This is the upper half of a hollow folding arm on a small quadcopter, with x measured from the hinge axis and heights from the level joint with the lower half. Its hub turns in a socket of 5.9 mm radius under a lug at +4.0 mm, round a 5.4 mm sleeve on the lower half that two 0.6 mm leads pass on their way from the beam; at x = 17 a 6 mm motor can, its top at +6.9 mm with a 2.2 mm nose, pulls up with 0.13 N, and a propeller turns from +8.7 mm. The lower half offers a springy loop, 4.45 mm outboard of the motor's axis with a 2.8 mm gap under a bar at +1.5 mm, and in the hub a hook at y = -3.45, its stem's face at x = -0.65 and its barb reaching x = -0.3 at +3.95 mm; a fork for the leads, 3 mm wide and 1.2 mm high, stands in the hub's wall toward the beam, and two spigots of 4.65 mm radius, 1 mm high, centre the hub's ring; 800,000 a year.

Thrust is tiny, 0.13 × 17 = 2.2 N mm at the hinge, so this half mainly has to hold the motor true and go on in one straight push. It is an ABS moulding, parted at the joint.

The hub is an open ring of 5.7 mm radius with a wall of about 1 mm, which leaves room for the leads. A tab reaches inward over them and keeps them down beside the sleeve.

The collar has a 1 mm lip, 0.1 mm above the can, which stops the can if it slips. Its 3.6 mm hole clears the motor's nose. Four crush ribs, 0.1 mm tight on the diameter, centre the can and carry the thrust by their grip. Between them four windows let the propeller's wash reach the metal.

At the tip a ramped barb overlaps the loop's bar by 0.3 mm. In the hub a lug 1.2 mm wide sits under the hook. Both engage vertically, so the leads are not dragged sideways.

The model, in FreeCAD:

```python
"""Arm top. Here z is measured from the floor that the quadcopter stands on; the joint with the lower half is at z = 18.7."""

import math
import FreeCAD as App
import Part
from FreeCAD import Vector

CORNERS = {"front left": 225, "front right": 315, "rear right": 45, "rear left": 135}
ARM_LENGTH = 17
ARM_WALL = 1
DRAFT = 1
ARM_SEAM = 18.7
PLAY = 0.2  # running play of moulded pieces
CRUSH, CRUSH_RIB_R = 0.1, 0.35  # crush ribs are this much tight, in a hole that is as much too wide
FORK_W = 3
HUB_R = 5.7
LUG_Z = 22.7
HUB_Z1 = LUG_Z - PLAY / 2
HUB_BORE_R = HUB_R - ARM_WALL
DOOR_W, DOOR_Z = FORK_W + 0.1, ARM_SEAM + 1.4  # from the beam into the hub
SLEEVE_R = 2.7
KEEPER_ANGLE, KEEPER_W, KEEPER_T = 25, 1.2, 1.1  # a tab that keeps the leads down beside the sleeve
BEAM_W, BEAM_H, BEAM_CORNER = 7.5, 6.3, 2.8
POD_R = 4.4
COLLAR_TOP_R, COLLAR_Z, COLLAR_HOLE_D = 4.2, 26.7, 3.6
WINDOW_W, WINDOW_Z, WINDOW_R, WINDOW_SPLAY = 3, 22.8, 3.3, 0.5
LOOP_BAR_Z = 20.2
BARB_W, BARB, SNAP_PLAY = 2.6, 0.3, 0.05
CATCH_W = 1.2
MOTOR_D = 6

ORIGIN, Z_AXIS = Vector(0, 0, 0), Vector(0, 0, 1)


def lean(height, angle=DRAFT):
    return height * math.tan(math.radians(angle))


def turned(*profile, start=0, sweep=360):
    """A profile of (r, z) corners, turned about z."""
    points = [Vector(r, 0, z) for r, z in profile]
    face = Part.Face(Part.makePolygon(points + points[:1]))
    return face.revolve(ORIGIN, Z_AXIS, sweep).rotated(ORIGIN, Z_AXIS, start)


def cone(r0, z0, r1, z1, **arc):
    return turned((0, z0), (r0, z0), (r1, z1), (0, z1), **arc)


def drafted(x0, y0, x1, y1, z0, z1, grow0, grow1):
    """A block whose outline is moved outward by grow0 at z0 and by grow1 at z1."""
    outlines = []
    for z, grow in ((z0, grow0), (z1, grow1)):
        points = [
            Vector(x0 - grow, y0 - grow, z),
            Vector(x1 + grow, y0 - grow, z),
            Vector(x1 + grow, y1 + grow, z),
            Vector(x0 - grow, y1 + grow, z),
        ]
        outlines.append(Part.makePolygon(points + points[:1]))
    return Part.makeLoft(outlines, True, True)


def rounded(a, b, c, d, radius):
    """A four-sided outline with round corners at a and b."""
    arcs = []
    for before, corner, after in ((d, a, b), (a, b, c)):
        u, v = (before - corner).normalize(), (after - corner).normalize()
        half = u.getAngle(v) / 2
        reach = radius / math.tan(half)
        middle = corner + (u + v).normalize() * (radius / math.sin(half) - radius)
        arcs.append((corner + u * reach, middle, corner + v * reach))
    first, second = arcs
    edges = [
        Part.Arc(*first),
        Part.LineSegment(first[2], second[0]),
        Part.Arc(*second),
        Part.LineSegment(second[2], c),
        Part.LineSegment(c, d),
        Part.LineSegment(d, first[0]),
    ]
    return Part.Wire([edge.toShape() for edge in edges])


def crush_rib(z0, z1):
    """A round rib along z, with a lead-in at z0."""
    return turned((0, z0), (0.1, z0), (CRUSH_RIB_R, z0 + 0.6), (CRUSH_RIB_R, z1), (0, z1))


def half_beam(inset, x0):
    """The upper half of the beam, from x0 to the motor's axis."""
    w, h = BEAM_W / 2 - inset, BEAM_H / 2 - inset
    crest = ARM_SEAM + h
    section = rounded(
        Vector(x0, w - lean(h, 3), crest),
        Vector(x0, -w + lean(h, 3), crest),
        Vector(x0, -w, ARM_SEAM),
        Vector(x0, w, ARM_SEAM),
        BEAM_CORNER - inset,
    )
    return Part.Face(section).extrude(Vector(ARM_LENGTH - x0, 0, 0))


def beam_room():
    """The hollow of the half beam, with a door into the hub"""
    room = half_beam(ARM_WALL, 0)
    room = room.cut(cone(HUB_R, 0, HUB_R, COLLAR_Z, start=180))
    door = drafted(HUB_R - 2, -DOOR_W / 2, HUB_R + 1, DOOR_W / 2, ARM_SEAM, DOOR_Z, 0, -lean(DOOR_Z - ARM_SEAM))
    room = room.fuse(door).removeSplitter()
    return room.cut(Part.makeBox(4, 2 * BEAM_W, 2 * COLLAR_Z, Vector(ARM_LENGTH - 2, -BEAM_W, 0)))


def windows():
    """The four scoops in the collar, about the motor's axis."""
    top = COLLAR_Z + 1
    sections = []
    for reach, splay in ((WINDOW_R - 0.6, 0), (POD_R + 0.2, WINDOW_SPLAY)):
        w, z = WINDOW_W / 2 + splay, WINDOW_Z - 1.5 * splay
        sections.append(rounded(
            Vector(reach, -w, z),
            Vector(reach, w, z),
            Vector(reach, w + lean(top - z, 2), top),
            Vector(reach, -w - lean(top - z, 2), top),
            0.7 + splay,
        ))
    scoop = Part.makeLoft(sections, True, True)
    scoop = scoop.cut(Part.makeCylinder(WINDOW_R, 2 * top))
    return Part.makeCompound([scoop.rotated(ORIGIN, Z_AXIS, angle) for angle in CORNERS.values()])


def motor_seat():
    """The collar's bore: a crush rib on each of four lands grips the can, and the grooves between them open the windows."""
    seat, lip = (MOTOR_D + CRUSH) / 2, COLLAR_Z - ARM_WALL
    w = (WINDOW_W - 0.4) / 2
    groove = drafted(-POD_R, -w, POD_R, w, ARM_SEAM, lip, lean(lip - ARM_SEAM), 0)
    grooves = groove.rotated(ORIGIN, Z_AXIS, 45).fuse(groove.rotated(ORIGIN, Z_AXIS, -45))
    bore = cone(WINDOW_R + 0.1, ARM_SEAM, WINDOW_R + 0.03, lip).common(grooves)
    bore = bore.fuse(turned(
        (0, ARM_SEAM),
        (POD_R - ARM_WALL, ARM_SEAM),
        (seat + 0.22, ARM_SEAM + 2.4),
        (seat + 0.04, ARM_SEAM + 3),
        (seat, lip),
        (0, lip),
        start=45,
    )).removeSplitter()
    rib = crush_rib(ARM_SEAM + 3.1, lip).translated(Vector((MOTOR_D - CRUSH) / 2 + CRUSH_RIB_R, 0, 0))
    for angle in (0, 90, 180, 270):
        bore = bore.cut(rib.rotated(ORIGIN, Z_AXIS, angle))
    return bore


def barb():
    """A ramp and a flat catch for the latch loop, about the motor's axis."""
    tip, catch = POD_R + SNAP_PLAY + BARB, LOOP_BAR_Z - SNAP_PLAY
    solid = turned(
        (POD_R - 0.3, ARM_SEAM),
        (POD_R - 0.02, ARM_SEAM),
        (tip, catch - 0.3),
        (tip, catch),
        (POD_R - 0.3, catch),
        start=-45,
        sweep=90,
    )
    return solid.common(Part.makeBox(2 * POD_R, BARB_W, 2 * COLLAR_Z, Vector(0, -BARB_W / 2, 0)))


def make_arm_top():
    height, pod = HUB_Z1 - ARM_SEAM, Vector(ARM_LENGTH, 0, 0)
    arm = cone(HUB_R, ARM_SEAM, HUB_R - lean(height, 0.6), HUB_Z1)
    arm = arm.fuse(half_beam(0, HUB_R - 2))
    collar = turned(
        (0, ARM_SEAM),
        (POD_R, ARM_SEAM),
        (COLLAR_TOP_R, COLLAR_Z - 0.25),
        (COLLAR_TOP_R - 0.25, COLLAR_Z),
        (0, COLLAR_Z),
        start=45,
    )
    arm = arm.fuse(collar.translated(pod))
    arm = arm.fuse(barb().translated(pod)).removeSplitter()
    # the hub is a ring, open under the lug; the leads come into it from the hollow beam
    arm = arm.cut(turned(
        (0, ARM_SEAM),
        (HUB_BORE_R, ARM_SEAM),
        (HUB_BORE_R - 0.04, HUB_Z1 - KEEPER_T),
        (HUB_BORE_R - 0.02, HUB_Z1 - 0.3),
        (HUB_BORE_R + 0.2, HUB_Z1),
        (0, HUB_Z1),
        start=-90,
    ))
    arm = arm.cut(beam_room())
    # the lug that the hook catches, and the leads' keeper
    for angle, width in ((-90, CATCH_W), (KEEPER_ANGLE, KEEPER_W)):
        corner = Vector(SLEEVE_R + PLAY, -width / 2, HUB_Z1 - KEEPER_T)
        tab = Part.makeBox(HUB_R - 0.5 - SLEEVE_R - PLAY, width, KEEPER_T, corner)
        arm = arm.fuse(tab.rotated(ORIGIN, Z_AXIS, angle))
    arm = arm.removeSplitter()
    arm = arm.cut(motor_seat().translated(pod))
    arm = arm.cut(windows().translated(pod))
    arm = arm.cut(Part.makeCylinder(COLLAR_HOLE_D / 2, 2 * COLLAR_Z, pod))
    return arm.removeSplitter()


result = make_arm_top()
Part.show(result)
```
